A toy car's Ø2 steel axles turn in brackets at the edges of a plastic plate, one at each end of each axle. The axle's middle lies 6.5 above the plate, and two 2.3 mm pan-head screws (heads Ø3.8) hold each bracket, 5 mm apart in a row 2.5 inside the plate's edge. A collar of Ø4.5 on the axle rubs on the bracket's outer face and may press it inward with 20 N when someone shoves a wheel; no lasting bend is allowed. The axle turns at about 60 rpm at most, dry. Plan for 80,000 a year.

At 80,000 a year a bent steel strip from a progressive die is cheap, and thin steel can be both bearing and bracket. I use DC01, nickel plated against rust.

The side push sets the thickness. It bends the upright at its foot with 20 × 6.1 = 122 N mm. A strip 9.5 wide and 0.8 thick has a section modulus of 1.01 mm³, so it sees 120 MPa, under the 140 at which soft DC01 may yield. At 0.6 thick it would see 218.

The upright stands just outside the line of the plate's edge and tapers to a 2 mm radius around the Ø2.2 axle hole. The foot is 5 deep. Its two Ø2.4 screw holes leave only 4.7 of its width, so the screw heads must clamp it; that needs a test. An inside bend radius of 0.4 keeps the curve clear of the screw heads. A further Ø1.5 hole sits 3.2 above the plate.

The model, in CadQuery:

```python
"""Axle bracket. The upright's inner face is x = 0; the foot points to -x."""

import math
import cadquery as cq

RUNNING_BORE = 2.2
PLATE_W = 37
HOLE_PITCH, HOLE_ROW = 5, 16
BRACKET_T, BRACKET_BEND_R, BRACKET_L, BRACKET_FOOT = 0.8, 0.4, 9.5, 5
BRACKET_CORNER_R, BRACKET_TIP_R, BRACKET_SCREW_HOLE = 0.8, 2, 2.4
AXLE_HEIGHT, SPARE_HOLE_HEIGHT, SPARE_HOLE_D = 6.5, 3.2, 1.5


def tangent(start, centre, radius):
    """Where a line from start touches the circle, on the side anticlockwise from start."""
    away = cq.Vector(*start) - cq.Vector(*centre)
    angle = math.atan2(away.y, away.x) + math.acos(radius / away.Length)
    return centre[0] + radius * math.cos(angle), centre[1] + radius * math.sin(angle)


def bracket_flank():
    """Where the upright's slanted edge meets its round tip: (across, height)."""
    return tangent((BRACKET_L / 2, BRACKET_T + BRACKET_BEND_R), (0, AXLE_HEIGHT), BRACKET_TIP_R)


knee = BRACKET_T + BRACKET_BEND_R
across, height = bracket_flank()
diagonal = math.sqrt(0.5)

foot = (
    cq.Workplane("XZ")
    .moveTo(-BRACKET_FOOT, 0)
    .lineTo(-BRACKET_BEND_R, 0)
    .threePointArc((-BRACKET_BEND_R + knee * diagonal, knee - knee * diagonal), (BRACKET_T, knee))
    .lineTo(0, knee)
    .threePointArc(
        (-BRACKET_BEND_R + BRACKET_BEND_R * diagonal, knee - BRACKET_BEND_R * diagonal),
        (-BRACKET_BEND_R, BRACKET_T),
    )
    .lineTo(-BRACKET_FOOT, BRACKET_T)
    .close()
    .extrude(BRACKET_L / 2, both=True)
    .edges("|Z and <X")
    .fillet(BRACKET_CORNER_R)
)
screw_holes = (
    cq.Workplane("XY")
    .center(HOLE_ROW - PLATE_W / 2, 0)
    .rarray(1, HOLE_PITCH, 1, 2)
    .circle(BRACKET_SCREW_HOLE / 2)
    .extrude(BRACKET_T)
)
upright = (
    cq.Workplane("YZ")
    .moveTo(-BRACKET_L / 2, knee)
    .lineTo(BRACKET_L / 2, knee)
    .lineTo(across, height)
    .threePointArc((0, AXLE_HEIGHT + BRACKET_TIP_R), (-across, height))
    .close()
    .moveTo(0, AXLE_HEIGHT)
    .circle(RUNNING_BORE / 2)
    .moveTo(0, SPARE_HOLE_HEIGHT)
    .circle(SPARE_HOLE_D / 2)
    .extrude(BRACKET_T)
)

result = foot.cut(screw_holes).union(upright)
```
